An inductive limit switch must notice when a lift has run past the top of its stroke, and it needs a metal target on the lift to see. The switch has a 40 × 40 mm face, senses any metal within 20 mm, and trips when the target's edge reaches its rim. The target sits on a 15 mm steel plate whose face is 35 mm from the switch's face. The plate has two M6 threads, 24 mm apart along the travel. At the end of the stroke the target's leading edge must be 30 mm short of the switch's axis; the threads' midpoint then lies 60 mm from that axis. The lift can run on 20 mm. There is no load but its own weight, in damp air. Six a year.

The gap decides the thickness. With 35 mm between plate and switch, a 30 mm block leaves 5 mm of air: safe from rubbing, and well inside the 20 mm range.

Its length follows from the threads. Their midpoint is 60 mm from the switch's axis and the edge must be 30 mm from it, so the block reaches 30 mm each way: 60 mm long. It is free at the end of the stroke, and trips the switch 10 mm into the overrun, with 10 mm left.

I mill it from S235, 30 mm wide, and zinc plate it against the damp. A folded bracket would need a bend and could be knocked out of shape; a solid block doesn't bend.

Two 6.6 mm holes have 11 mm counterbores, 10 mm deep, so the M6 heads lie below the sensed face and can't touch the switch.

CAD program (build123d, mm):

```python
"""Top flag."""

from build123d import *

def grid(xs, ys):
    return [(x, y) for x in xs for y in ys]


def pm(*sizes):
    """Each size to either side."""
    return [side * size for size in sizes for side in (-1, 1)]


CLEAR = {3: 3.4, 4: 4.5, 5: 5.5, 6: 6.6, 8: 9, 10: 11, 12: 13.5, 16: 17.5, 20: 22}  # ISO 273 clearance holes
FLAG_SCREWS = grid([0], pm(12))
FLAG_BAR = 30
TOP_FLAG_L = 60
SIDES = {"+X": (1, 0, 0), "-X": (-1, 0, 0), "+Y": (0, 1, 0), "-Y": (0, -1, 0), "+Z": (0, 0, 1), "-Z": (0, 0, -1)}
FOOTED = (Align.CENTER, Align.CENTER, Align.MIN)


def spots(side, level, points):
    """Places on the face that looks to one side; the points give the other two coordinates, and z points out of the face."""
    k = "XYZ".index(side[1])
    return [Location(Plane((*p[:k], level, *p[k:]), x_dir=(0, 1, 0) if k == 0 else (1, 0, 0), z_dir=SIDES[side])) for p in points]


def spun(*profile):
    """The solid that a profile of (radius, z) sweeps about z."""
    return Solid.revolve(Face(Wire.make_polygon([(r, 0, z) for r, z in profile])), 360, Axis.Z)


def sink(side, level, points, *steps):
    """Round holes of one profile: (diameter, depth) from the mouth down."""
    with Locations(*spots(side, level, points)):
        add(spun((0, 0), *((d / 2, -depth) for d, depth in steps), *([(0, -steps[-1][1])] if steps[-1][0] else [])), mode=Mode.SUBTRACT)


def counterbore(side, level, points, d, depth, bore, bore_depth):
    sink(side, level, points, (bore, 0), (bore, bore_depth), (d, bore_depth), (d, depth))


with BuildPart() as piece:
    Box(FLAG_BAR, TOP_FLAG_L, FLAG_BAR, align=FOOTED)
    counterbore("+Z", FLAG_BAR, FLAG_SCREWS, CLEAR[6], FLAG_BAR, 11, 10)

result = piece.part
```
